This is the end of a servo motor that bolts to the customer's machine. It carries the front bearing and the shaft seal. We build 20,000 a year, for IP65 in coolant mist.

Measure from the mounting face, positive toward the shaft tip, x and y from the axis seen from that side. The machine takes a 70 h7 spigot, 3 high, and four 6 mm holes on a 90 circle, in an 80 mm square. The bearing, 47 x 14, lies from -4 to -18, with a 47 x 1.75 retaining ring behind it. The seal, 30 x 5, ends flush at +3. A circlip 28.4 across must pass in from the front.

The housing meets it at -10, with a 71 bore and M5 threads at (34.5, -21), (21, 34.5), (-34.5, 21) and (-21, -34.5). Live end turns start at -25.2 at radius 24.7 and reach -23.3 at radius 31.7; stay 2 mm clear. The bearing brings 535 N radially and 200 N forward.

A die casting in A380 suits the volume and gives hub, ribs and notches in one shot. I leave about 0.5 mm of stock on the fitted faces and paint before machining, so mounting face, spigot and seats end up bare and true. The spigot is held within 0.02 of the bearing seat.

The four body screws sit in notches open to the sides, with 4 mm of metal under each head. An M5 head is 5 high, so it ends 1 mm below the mounting face.

The bearing hub is 54 across at its end and stops at -22, clear of the end turns. Six ribs brace it against the belt pull. The seat is 47.02, room for a bond line, since aluminium grows away from a pressed ring when warm. Between seal and bearing the ledge opens to 29, and the circlip passes.

The register enters the housing by 5 mm and carries an O-ring groove 1.2 deep for 1.5 cord. Pockets in the thick corners even out the walls.

CAD program (CadQuery, mm):

```python
"""Front shield."""

from math import cos, radians, sin, tan
import cadquery as cq

FLANGE, FLANGE_T, FLANGE_R = 80, 10, 6
SPIGOT_D, SPIGOT_H = 69.98, 3
MOUNT_PCD, MOUNT_D = 90, 6
STOCK = 0.5
DRAFT_OUT, DRAFT_IN, DRAFT_HUB = 1.5, 3, 2
LEAD_IN = 0.5
REGISTER_PLAY = 0.03
BEARING_PLAY = 0.02  # the bond line of the bearing's outer ring
CLEARANCE = {2.5: 2.9, 3: 3.4, 4: 4.5, 5: 5.5}
TIE_OUT = 34.5
TIE_ACROSS = 21
TIE_THREAD = 5
NOTCH_W, TIE_GRIP = 9.6, 4
CORING, CORING_R, CORING_DEPTH = [(37.5, 9), (37.5, 26.5), (25, 28.5)], 1.5, 7  # a pocket in each thick corner
FRONT_BORE = 71
REGISTER_L = 5
REGISTER_WALL = 3
CORD_GROOVE_W = 2
CORD_GROOVE_DEPTH = 1.2
CORD_AT = 2.5
FRONT_BEARING_D = 47
FRONT_BEARING_W = 14
Z_FRONT_BEARING = -4
RING_GROOVE_D = 49.5
RING_GROOVE_W = 1.85
FRONT_HUB_D, Z_FRONT_HUB, Z_FRONT_FLOOR = 54, -22, -2
LEDGE_D, RACE_RELIEF_D, RACE_RELIEF = 29, 41, 0.5  # the circlip needs 28.4 to pass the ledge, on a sleeve over the seal land
RIBS, RIB_W, RIB_H = 6, 3, 7
SEAL_D = 30
SEAL_W = 5


def polar(radius, angle):
    return radius * cos(radians(angle)), radius * sin(radians(angle))


def lean(length, angle):
    return length * tan(radians(angle))


Z_COLLAR = Z_FRONT_BEARING - FRONT_BEARING_W
MOUNTS = [polar(MOUNT_PCD / 2, 45 + 90 * k) for k in range(4)]
TIES = [(-TIE_OUT, TIE_ACROSS), (-TIE_ACROSS, -TIE_OUT), (TIE_OUT, -TIE_ACROSS), (TIE_ACROSS, TIE_OUT)]


def turned(*points):
    """Round feature, from the (diameter, z) corners of its half section."""
    return (
        cq.Workplane("XZ")
        .polyline([(d / 2, z) for d, z in points])
        .close()
        .revolve(360, (0, 0, 0), (0, 1, 0))
    )


def notch_cutter(x, y, depth):
    """The drafted notch of one body screw, open to the nearest side, above z = 0."""
    outward, angle = ((2 * x, y), 0) if abs(x) > abs(y) else ((x, 2 * y), 90)
    width = NOTCH_W + 2 * lean(depth, DRAFT_IN)
    return (
        cq.Workplane("XY")
        .center(*outward)
        .slot2D(2 * max(abs(x), abs(y)) + width, width, angle)
        .extrude(depth, taper=DRAFT_IN)
        .mirror("XY", (0, 0, depth / 2))
    )


def coring_cutter(corners, depth):
    mouth = cq.Sketch().polygon([*corners, corners[0]]).vertices().fillet(CORING_R)
    return cq.Workplane("XY").placeSketch(mouth).extrude(depth, taper=DRAFT_IN)


def register_outline(bore, face):
    """A shield's register below the given face, from its root to its lead-in, with the O-ring's groove."""
    d, root = bore - REGISTER_PLAY, bore - 2 * CORD_GROOVE_DEPTH
    near, far, end = face - CORD_AT + CORD_GROOVE_W / 2, face - CORD_AT - CORD_GROOVE_W / 2, face - REGISTER_L
    return [(d, face), (d, near), (root, near), (root, far), (d, far), (d, end + LEAD_IN), (d - 2 * LEAD_IN, end)]


def front_casting():
    """The front shield as it leaves the die; z = 0 is the finished mounting face."""
    parting, end = -FLANGE_T - STOCK, -FLANGE_T - REGISTER_L
    rim, seat = FRONT_BORE - 2 * REGISTER_WALL, Z_FRONT_BEARING - STOCK
    ledge = SPIGOT_H - SEAL_W + STOCK
    flange = cq.Sketch().rect(FLANGE, FLANGE).vertices().fillet(FLANGE_R)
    casting = (
        cq.Workplane("XY", origin=(0, 0, parting))
        .placeSketch(flange)
        .extrude(FLANGE_T + 2 * STOCK, taper=DRAFT_OUT)
        .union(turned((0, SPIGOT_H), (SPIGOT_D + 2 * STOCK, SPIGOT_H), (SPIGOT_D + 3 * STOCK, STOCK),
                      (FRONT_BORE + 3 * STOCK, parting), (FRONT_BORE + 2 * STOCK, end), (0, end)))
    )
    # Room round the bearing hub, with its ribs
    casting = (
        casting
        .cut(turned((0, end), (rim, end), (rim - 2 * lean(Z_FRONT_FLOOR - end, DRAFT_HUB), Z_FRONT_FLOOR),
                    (0, Z_FRONT_FLOOR)))
        .union(turned((0, Z_FRONT_FLOOR),
                      (FRONT_HUB_D + 2 * lean(Z_FRONT_FLOOR - Z_FRONT_HUB, DRAFT_HUB), Z_FRONT_FLOOR),
                      (FRONT_HUB_D, Z_FRONT_HUB), (0, Z_FRONT_HUB)))
        .edges(cq.selectors.BoxSelector((-FLANGE, -FLANGE, Z_FRONT_FLOOR - 0.1), (FLANGE, FLANGE, Z_FRONT_FLOOR + 0.1)))
        .fillet(1)
    )
    ribs = (
        cq.Workplane(cq.Plane((0, 0, Z_FRONT_FLOOR), (1, 0, 0), (0, 0, -1)))
        .polarArray((FRONT_HUB_D + rim) / 4, 0, 360, RIBS)
        .rect((rim - FRONT_HUB_D) / 2 + 2, RIB_W)
        .extrude(RIB_H, taper=DRAFT_IN)
    )
    casting = casting.union(ribs)
    # Cored seats of seal and bearing, and cored mounting holes
    casting = casting.cut(
        turned((0, SPIGOT_H), (SEAL_D - STOCK, SPIGOT_H), (SEAL_D - 2 * STOCK, ledge), (LEDGE_D - 2 * STOCK, ledge),
               (LEDGE_D - STOCK, seat), (FRONT_BEARING_D - 4 * STOCK, seat), (FRONT_BEARING_D - STOCK, Z_FRONT_HUB),
               (0, Z_FRONT_HUB))
    )
    core = cq.Solid.makeCone(MOUNT_D / 2 - 1.7 * STOCK, MOUNT_D / 2 - STOCK / 2, FLANGE_T + 2 * STOCK)
    for x, y in MOUNTS:
        casting = casting.cut(cq.Workplane(obj=core.translate(cq.Vector(x, y, parting))))
    for x, y in TIES:
        notch = notch_cutter(x, y, FLANGE_T - TIE_GRIP + SPIGOT_H)
        casting = casting.cut(notch.translate((0, 0, TIE_GRIP - FLANGE_T)))
    pocket = coring_cutter(CORING, CORING_DEPTH).translate((0, 0, parting))
    for k in range(4):
        casting = casting.cut(pocket.rotate((0, 0, 0), (0, 0, 1), 90 * k))
    return casting


SPIGOT_OUTLINE = [(SPIGOT_D - 2 * LEAD_IN, SPIGOT_H), (SPIGOT_D, SPIGOT_H - LEAD_IN), (SPIGOT_D, 0)]
SEAL_SEAT = [(SEAL_D + LEAD_IN, SPIGOT_H), (SEAL_D, SPIGOT_H - LEAD_IN), (SEAL_D, SPIGOT_H - SEAL_W), (LEDGE_D, SPIGOT_H - SEAL_W)]
FRONT_SEAT_D = FRONT_BEARING_D + BEARING_PLAY
FRONT_SEAT = [(FRONT_SEAT_D + 2 * LEAD_IN, Z_FRONT_HUB), (FRONT_SEAT_D, Z_FRONT_HUB + LEAD_IN),
              (FRONT_SEAT_D, Z_FRONT_BEARING), (RACE_RELIEF_D, Z_FRONT_BEARING),
              (RACE_RELIEF_D, Z_FRONT_BEARING + RACE_RELIEF), (LEDGE_D, Z_FRONT_BEARING + RACE_RELIEF)]

beyond = 2 * FLANGE
shield = (
    front_casting()
    .cut(turned(*SPIGOT_OUTLINE, (beyond, 0), (beyond, SPIGOT_H)))
    .cut(turned((beyond, -FLANGE_T), *register_outline(FRONT_BORE, -FLANGE_T), (beyond, -FLANGE_T - REGISTER_L)))
    .cut(turned((0, SPIGOT_H), *SEAL_SEAT, *FRONT_SEAT[::-1], (0, Z_FRONT_HUB)))
    .cut(cq.Workplane("XY", origin=(0, 0, Z_COLLAR)).circle(RING_GROOVE_D / 2).extrude(-RING_GROOVE_W))
    .copyWorkplane(cq.Workplane("XY", origin=(0, 0, SPIGOT_H)))
    .pushPoints(MOUNTS)
    .hole(MOUNT_D)
    .pushPoints(TIES)
    .hole(CLEARANCE[TIE_THREAD])
)

result = shield
```
